- When a breaker's contacts part under load, this piece leads the foot of the arc off the fixed contact and along under the arc plates.
- Datum: the contact's edge on the side where the arc leaves, at the copper strap's top face; x away from the contact.
- Contact: 5 mm wide, 1.5 mm high. The moving contact lands on it, with its own edge at x 0 too, and must not touch the runner.
- Strap: 15 mm wide, ends at x 5.5. The contact is silver-brazed to it.
- Arc plates: the lowest is 2.9 mm above the strap, and its far edge is at x 9.
- Insulating wall across the path: x 11.2.
- Faults of up to 25 kA, for a few milliseconds at a time.
- 300,000 a year, one for each of three poles.

The arc's foot needs a metal path from the contact to the far edge of the plates, 9 mm away. A flat strip 9.3 x 8 mm gives it. It starts 0.2 mm from the contact and ends at x 9.5, which leaves 1.7 mm to the insulating wall.

It is steel DC01, which melts at about 1,500 °C where copper melts at 1,085 °C, so the arc eats it more slowly. The shape is a plain blank with 1 mm corners, stamped from strip.

At 1.2 mm thick it stays 0.3 mm below the new contact's face, so the moving contact doesn't land on it, and 1.7 mm below the lowest plate. Once the fixed contact has worn by 0.3 mm, only the 0.2 mm gap at the runner's end keeps the moving contact off it, so brazing must not close that gap. The 8 mm width covers the contact's 5 mm with 1.5 mm to spare on each side.

The first 5.3 mm lies on the strap for brazing and the last 4 mm overhangs. The plating is nickel, because zinc would melt at 420 °C, well below brazing heat.

CAD program (build123d, mm):

```python
"""Arc runner.

x = 0 is the end next to the contact, 0.2 mm from the contact's edge;
z = 0 is mid-thickness, 0.6 mm above the strap's top face.
"""

from build123d import *

PLATE_T = 1.2
RUNNER_L = 9.3
RUNNER_W = 8


def oblong(x0, x1, y0, y1, r=0):
    return [(x0, y0, r), (x1, y0, r), (x1, y1, r), (x0, y1, r)]


RUNNER_OUTLINE = oblong(0, RUNNER_L, -RUNNER_W / 2, RUNNER_W / 2, 1)
CUT = Mode.SUBTRACT


def sketch(corners, holes=()):
    area = sum(a[0] * b[1] - a[1] * b[0] for a, b in zip(corners, [*corners[1:], corners[0]]))
    with BuildSketch() as s:
        Polygon(*[c[:2] for c in corners[::1 if area > 0 else -1]], align=None)
        for x, y, *r in corners:
            if any(r):
                fillet(s.vertices().sort_by_distance((x, y, 0))[0], r[0])
        for x, y, d in holes:
            with Locations((x, y)):
                Circle(d / 2, mode=CUT)
    return s.sketch


corners = RUNNER_OUTLINE
t = PLATE_T
holes = ()

with BuildPart() as p:
    extrude(sketch(corners, holes), t / 2, both=True)

result = p.part
```
